- Joins the rear hoop of a small spraying helicopter's landing gear to the two upright frame plates above it, and carries the rubber mounts of two silencers.
- Datum: the hoop's tube axis on the centreline; x across, y forward, z up.
- Hoop: 18 mm tube along x. Two clamp plates below it have 4.5 mm holes at x ±28, y ±14.
- Frame plates: inner faces at x ±40, with 4.5 mm holes at y ±8, z 14.5.
- Silencer buffers: 15 mm feet on the plane y = 19, at x ±20, z 14.5, each with an M4 stud 10 mm long.
- Load: the aircraft's whole weight, 35 kg at take-off, at 2 g in a tail-first landing, 687 N upward from the tube.
- Outdoors, wet, 0 to 50 °C.
- 200 a year.

One solid block can meet the tube, both plates and the buffers, so I mill it from 6061-T6 bar, 80 x 38 mm and 20 mm high above the tube's axis.

A ball mill cuts the round seat along its underside. The block stops 0.4 mm short of the tube's middle, so the clamp screws grip the tube before the faces can meet. Over 80 mm of tube, 687 N is only 687/(18 x 80) = 0.48 MPa.

All fastenings are blind M4 threads: four from below, 9 mm deep; two in each end, 8.5 mm deep; and two in the front, 11.5 mm deep, so that the 10 mm studs don't bottom. The front threads lie midway between the seat's crown at z = 9 and the top at z = 20, which leaves 3.5 mm of metal above and below them.

CAD program (FreeCAD, mm):

```python
"""Arch block."""

import FreeCAD as App
import Part
from FreeCAD import Vector

X, Y, Z = Vector(1, 0, 0), Vector(0, 1, 0), Vector(0, 0, 1)
SIDES = (1, -1)  # right, left
PITCH = {3: 0.5, 4: 0.7, 5: 0.8, 6: 1.0}  # ISO 261 coarse threads
SPLIT = 0.4  # half the gap between the halves of a clamp
TUBE_D = 18
SADDLE_X = 28
SADDLE_W = 38
SADDLE_PITCH = 28
GAP = 80
INNER = GAP / 2
SIDE_THREAD = 8.5
BLOCK_H = 20
ARCH_BLOCK_SCREWS = [(-8, 14.5), (8, 14.5)]
BUFFER_AT = Vector(20, SADDLE_W / 2, 14.5)


def hole(shape, d, start, way, depth):
    return shape.cut(Part.makeCylinder(d / 2, depth, start, way))


def tapped(shape, size, start, way, depth):
    """A blind thread, drilled three pitches deeper."""
    shape = hole(shape, size, start, way, depth)
    return hole(shape, size - PITCH[size], start, way, depth + 3 * PITCH[size])


def block(xs, ys, zs):
    return Part.makeBox(xs[1] - xs[0], ys[1] - ys[0], zs[1] - zs[0], Vector(xs[0], ys[0], zs[0]))


def side_threads(shape, places):
    """M4 threads in both faces that meet the side plates."""
    for side in SIDES:
        for y, z in places:
            shape = tapped(shape, 4, Vector(side * INNER, y, z), Vector(-side, 0, 0), SIDE_THREAD)
    return shape


def arch_seat(front):
    """A block between the plates that sits on an arch."""
    shape = block((-INNER, INNER), (-SADDLE_W / 2, front), (SPLIT, BLOCK_H))
    shape = hole(shape, TUBE_D, Vector(-INNER, 0, 0), X, GAP)
    for x in (-SADDLE_X, SADDLE_X):
        for y in (-SADDLE_PITCH / 2, SADDLE_PITCH / 2):
            shape = tapped(shape, 4, Vector(x, y, SPLIT), Z, 9)
    return shape


part = arch_seat(SADDLE_W / 2)
part = side_threads(part, ARCH_BLOCK_SCREWS)
for side in SIDES:
    part = tapped(part, 4, Vector(side * BUFFER_AT.x, BUFFER_AT.y, BUFFER_AT.z), -Y, 11.5)

result = part
Part.show(result)
```
